Radio interference leaves a 30 kW charger along its two DC output bars, in the same direction on both. A magnetic core round the pair should give about 20 µH against it, with each bar passing once. The charging current, 100 A, flows out on one bar and back on the other.

Datum: midway between the bars. They are flat copper, 20 x 3 mm, side by side in one plane at 34 mm pitch, so together they span 54 mm. Between the module's terminals at the top and the fuse's body below, 20 mm of their length is free.

An insulating sleeve round both bars measures 61.6 x 7.6 mm outside and passes through the core. The rest of the case will be drawn to suit your core, with 1.6 mm walls, and filled with soft silicone. The box's inside gets warm but stays dry. Plan for 2,000 cores a year.

With one pass per bar, the inductance has to come from the material. I use nanocrystalline ribbon, 0.02 mm thick and 15 mm wide, wound into a closed loop. Ferrite of permeability 5,000 would need about 2.7 times the section for the same 20 µH. The 100 A cancel between the two bars, so they don't saturate the core and it needs no gap.

The loop is a racetrack that follows the flat pair. Its opening is 62 x 8 mm, with 0.2 mm of play round the sleeve. The mean path is 177 mm; a round ring with a 62 mm bore would have 239 mm and lose a quarter of the inductance.

The ribbon is built up 14 mm thick, so the core is 90 x 36 mm outside. With 80% fill and a permeability of about 17,000, the inductance is 4π x 10⁻⁷ x 17,000 x 0.000168 / 0.177 = 20 µH, an estimate still to be tested. The 15 mm width leaves room for the case in the 20 mm available.

The model, in CadQuery:

```python
"""Output choke core. Both DC bars pass it once: 20 uH against common-mode current."""

import cadquery as cq

BAR_W = 20
DC_PLUS_X, DC_MINUS_X = [34 * (i - 2.5) for i in range(2)]
OUTPUT_CHOKE_SPAN = DC_MINUS_X - DC_PLUS_X + BAR_W
RIBBON_W = 15
RIBBON_BUILD = 14
RIBBON_BORE = 8


def racetrack(r):
    return cq.Workplane("XY").slot2D(OUTPUT_CHOKE_SPAN + 2 * r, 2 * r).extrude(RIBBON_W)


core = racetrack(RIBBON_BORE / 2 + RIBBON_BUILD).cut(racetrack(RIBBON_BORE / 2))

result = core
```
